This strip runs along the side of a driverless truck, directly above a rubber safety edge, and shields the rubber's upper lip from knocks. Dimensions are forward from the truck's rear face and up from the floor.

- Fixing face: a flat steel skirt, 12.7 thick, with M8 threads at 232, 582, 932, 1,282 and 1,632 forward, all 109 up.
- Safety edge: 1,530 long, its top at 90 up; it stands 40 out from the skirt and must touch an obstacle first.
- A cover above starts at 129 up and comes off sideways.
- Guide roller brackets end at 127 and begin again at 1,723 forward.
- It gets scraped by pallets and hand trucks.
- 40 pieces a year.

A plain flat bar does this job, so it is sawn from 38.1 x 19.05 mm stock and drilled. Aluminium 6061-T6 needs no paint that scrapes could take off.

Length is 1,530 mm, the same as the rubber below. The ends stay 40 and 26 mm clear of the roller brackets. Centred on the threads at 109 up, the bar reaches from 90 to 128: it sits on the rubber's top and ends 1 mm below the cover, which can still be pulled off.

With its button heads it stands about 23.5 mm out from the skirt, so the 40 mm safety edge leads by 16.5 mm. Five 9 mm holes take M8 x 30 screws, which leave 11 mm in the skirt's thread.

The model, in build123d:

```python
"""Edge rail. Its origin is the bar's middle, 932 forward of the truck's rear face and 109 above the floor; +X points to the rear, Z up."""

from build123d import *

Y = Vector(0, 1, 0)
CUT = Mode.SUBTRACT
STRIP_L = 1530
STRIP_SCREWS = [-700, -350, 0, 350, 700]


def facing(way, points, along=None):
    """A place at each point, with its z axis along way."""
    return [Plane(p, x_dir=along, z_dir=way).location for p in points]


def boss(points, way, d, length, mode=Mode.ADD):
    with Locations(*facing(way, points)):
        Cylinder(d / 2, length, align=(Align.CENTER, Align.CENTER, Align.MIN), mode=mode)


def drill(points, way, d, depth):
    boss(points, way, d, depth, CUT)


def through(points, way, d, reach=160):
    """Holes right through, reaching both ways from the points."""
    drill([Vector(p) - way * reach for p in points], way, d, 2 * reach)


with BuildPart() as p:
    Box(STRIP_L, 19.05, 38.1)
    through([(x, 0, 0) for x in STRIP_SCREWS], Y, 9)

result = p.part
```
